We need a captive nut that clamps a centrifuge rotor on its shaft, 3,000 a year. Take heights from the top of the washer that it bears on (18 mm outside, 10.5 mm bore).

The shaft's M6 x 1 stud, threaded over its top 8 mm, ends at -4 mm. The way down to it is 10.5 mm wide. Above the washer the nut sits in a 19 mm chamber, closed at 9.4 mm by a fixed ring with a 16 mm bore; the ring's top is at 18.9 mm. A lid's spigot also enters that bore and needs everything outside 11 mm diameter.

When the rotor is lowered, the stud must be able to push the nut up until the threads are clear, without lifting the rotor. The nut must never come out. Users turn it with a 5 mm hexagon key from above, normally to 5 N m and at worst 7.5 N m, which gives 6.4 kN. It meets water, ethanol and steam at 121 C.

The stud ends below the washer, so a 10 mm pilot reaches 10 mm down to it and takes in 6 mm of the stud, one full diameter. The nut must then rise 6 mm to come free. A collar 2.5 mm thick leaves 6.9 mm below the fixed ring. At 18.5 mm across, it cannot pass the ring's 16 mm bore. It bears on about 150 mm² of washer, or 42 MPa at the worst load.

Above the collar the barrel is 10 mm, clear of the lid's spigot. Its socket is 5.05 mm across flats and 6 mm deep, with 2.1 mm of wall at the corners below the tapered tip. A drilled space under the socket takes the broach's chips. Nearly 8 mm of solid metal separates it from the thread's hole.

The socket sees daily wear and the nut gets wet, so it is 420 stainless: turned, tapped, broached and hardened.

The part in FreeCAD (millimetres):

```python
"""Rotor nut."""

import math

import FreeCAD as App
import Part
from FreeCAD import Vector

SHOULDER_Z = 31.7
EDGE = 0.3
NUT_D, NUT_Z, NUT_TIP_D, NUT_TIP_H, KEY, KEY_DEPTH = 10, 50.7, 8.4, 1.5, 5.05, 6
KEY_LEAD_D, KEY_DRILL_DEPTH = 6, 7.5  # chip room under the socket
STUD_D = 6
STUD_DEPTH, STUD_DRILL, STUD_DRILL_DEPTH, STUD_LEAD_D = 9, 5.1, 12, 6.6
COLLAR_D, COLLAR_T, COLLAR_BLEND, PILOT_D, PILOT_L, PILOT_BLEND = 18.5, 2.5, 1, 10, 10, 0.5
WASHER_T = 1.6
COLLAR_Z = SHOULDER_Z + WASHER_T


def nut_section():
    """The nut's outside, from the face of its collar."""
    top = NUT_Z - COLLAR_Z
    pilot_r, collar_r, nut_r = PILOT_D / 2, COLLAR_D / 2, NUT_D / 2
    bulge = 1 - math.sqrt(0.5)  # from a blend's corner to its middle, per radius

    pilot_blend = Part.Arc(
        Vector(pilot_r, 0, -PILOT_BLEND),
        Vector(pilot_r + bulge * PILOT_BLEND, 0, -bulge * PILOT_BLEND),
        Vector(pilot_r + PILOT_BLEND, 0, 0),
    )
    collar_blend = Part.Arc(
        Vector(nut_r + COLLAR_BLEND, 0, COLLAR_T),
        Vector(nut_r + bulge * COLLAR_BLEND, 0, COLLAR_T + bulge * COLLAR_BLEND),
        Vector(nut_r, 0, COLLAR_T + COLLAR_BLEND),
    )
    collar = Part.makePolygon([
        Vector(pilot_r + PILOT_BLEND, 0, 0),
        Vector(collar_r - EDGE, 0, 0),
        Vector(collar_r, 0, EDGE),
        Vector(collar_r, 0, COLLAR_T - EDGE),
        Vector(collar_r - EDGE, 0, COLLAR_T),
        Vector(nut_r + COLLAR_BLEND, 0, COLLAR_T),
    ])
    rest = Part.makePolygon([
        Vector(nut_r, 0, COLLAR_T + COLLAR_BLEND),
        Vector(nut_r, 0, top - NUT_TIP_H),
        Vector(NUT_TIP_D / 2, 0, top),
        Vector(0, 0, top),
        Vector(0, 0, -PILOT_L),
        Vector(pilot_r - EDGE, 0, -PILOT_L),
        Vector(pilot_r, 0, -PILOT_L + EDGE),
        Vector(pilot_r, 0, -PILOT_BLEND),
    ])
    edges = [pilot_blend.toShape()] + collar.Edges + [collar_blend.toShape()] + rest.Edges
    return Part.Face(Part.Wire(edges))


section, top = nut_section(), NUT_Z - COLLAR_Z
nut = section.revolve(Vector(0, 0, 0), Vector(0, 0, 1), 360)

up, down = Vector(0, 0, 1), Vector(0, 0, -1)
stud_end, key_end = Vector(0, 0, -PILOT_L), Vector(0, 0, top)

nut = nut.cut(Part.makeCylinder(STUD_D / 2, STUD_DEPTH, stud_end, up))
nut = nut.cut(Part.makeCone(STUD_LEAD_D / 2, 0, STUD_LEAD_D / 2, stud_end, up))
nut = nut.cut(Part.makeCylinder(STUD_DRILL / 2, STUD_DRILL_DEPTH, stud_end, up))

key_lead_h = KEY_LEAD_D / 2 / math.tan(math.radians(60))
nut = nut.cut(Part.makeCylinder(STUD_DRILL / 2, KEY_DRILL_DEPTH, key_end, down))
nut = nut.cut(Part.makeCone(KEY_LEAD_D / 2, 0, key_lead_h, key_end, down))

key_r = KEY / 2 / math.cos(math.radians(30))
hexagon = [Vector(key_r * math.cos(math.radians(a)), key_r * math.sin(math.radians(a)), top)
           for a in range(0, 360, 60)]
socket = Part.Face(Part.makePolygon(hexagon + hexagon[:1])).extrude(Vector(0, 0, -KEY_DEPTH))
nut = nut.cut(socket).removeSplitter()

result = nut
Part.show(result)
```
